Each axis of a gantry finds its zero when an inductive switch on the rail senses something on the passing carriage. Design that something.

Datum: the carriage's end face at x = 0, with the carriage at negative x; y = 0 at the wiper cap's screw; z from the rail's axis.
- The plastic wiper cap is held on the end face by an M3 screw at z = 28. It covers at least y ±14 and z 5 to 34, and can move outward by the part's thickness.
- The cap's 2 mm locating pip enters the carriage at z = 24.5, at y = 8 or -8 depending on the side.
- The carriage's lower edge is at z = 5.
- The switch's face is at z = 0.5, y -11 to 6 where the pip is at -8 and y -6 to 11 where it is at 8, and senses steel up to 5 mm away.
- The switch must stay tripped for 25 mm after it first trips. Speed is up to 1 m/s.
- 300 a year.

Only 4.5 mm of height is free between switch and carriage, so the target must be thin. It must also be steel for the full sensing range. A 1.21 mm DC01 strip bent once into an L does it. Its foot runs 2 mm above the switch, well inside the 5 mm range, and 1.3 mm below the carriage.

The foot reaches 30 mm back under the carriage, which covers the 25 mm of further travel. Its 24 mm width spans the whole switch.

The upright leg is clamped between carriage and cap by the cap's own screw, so no extra fastener or thread is needed. Two 2.4 mm holes, 8 mm either side of the screw, let the cap's pip through. The pip keeps the flag from turning, and having both holes makes one part fit either side. Zinc plating protects the cut edges.

The part in FreeCAD (millimetres):

```python
"""Home flag."""

import math
import FreeCAD as App
import Part
from FreeCAD import Vector

SKIN = 1.21
BEND_R = {SKIN: 1.3}
CLEAR = {3: 3.4}
CARRIAGE_TOP = 34
WIPER_SCREW = (38, 28)
WIPER_PIP = (30, 24.5)
SENSOR_Z = (-33.5, 0.5)
FLAG_L, FLAG_W, FLAG_GAP = 30, 24, 2  # steel flag over a switch that senses to 5
X = Vector(1, 0, 0)


def make_home_flag():
    """Between the carriage's end and a wiper cap. Its foot passes over the home switch."""
    under = SENSOR_Z[1] + FLAG_GAP
    top = CARRIAGE_TOP - 1
    r = BEND_R[SKIN]
    bend_x, bend_z = -r, under + SKIN + r  # centre of the bend

    def point(x, z):
        return Vector(x, -FLAG_W / 2, z)

    def mid_bend(radius):
        d = radius * math.sqrt(0.5)
        return point(bend_x + d, bend_z - d)

    foot_low = point(-FLAG_L, under)
    outer_start = point(bend_x, under)
    outer_end = point(SKIN, bend_z)
    top_outer = point(SKIN, top)
    top_inner = point(0, top)
    inner_start = point(0, bend_z)
    inner_end = point(bend_x, under + SKIN)
    foot_high = point(-FLAG_L, under + SKIN)

    section = Part.Wire([
        Part.LineSegment(foot_low, outer_start).toShape(),
        Part.Arc(outer_start, mid_bend(r + SKIN), outer_end).toShape(),
        Part.LineSegment(outer_end, top_outer).toShape(),
        Part.LineSegment(top_outer, top_inner).toShape(),
        Part.LineSegment(top_inner, inner_start).toShape(),
        Part.Arc(inner_start, mid_bend(r), inner_end).toShape(),
        Part.LineSegment(inner_end, foot_high).toShape(),
        Part.LineSegment(foot_high, foot_low).toShape(),
    ])
    flag = Part.Face(section).extrude(Vector(0, FLAG_W, 0))

    holes = [Part.makeCylinder(CLEAR[3] / 2, SKIN, Vector(0, 0, WIPER_SCREW[1]), X)]
    for s in (-1, 1):
        pip = Vector(0, s * (WIPER_SCREW[0] - WIPER_PIP[0]), WIPER_PIP[1])
        holes.append(Part.makeCylinder(2.4 / 2, SKIN, pip, X))
    return flag.cut(holes)


result = make_home_flag()
Part.show(result)
```
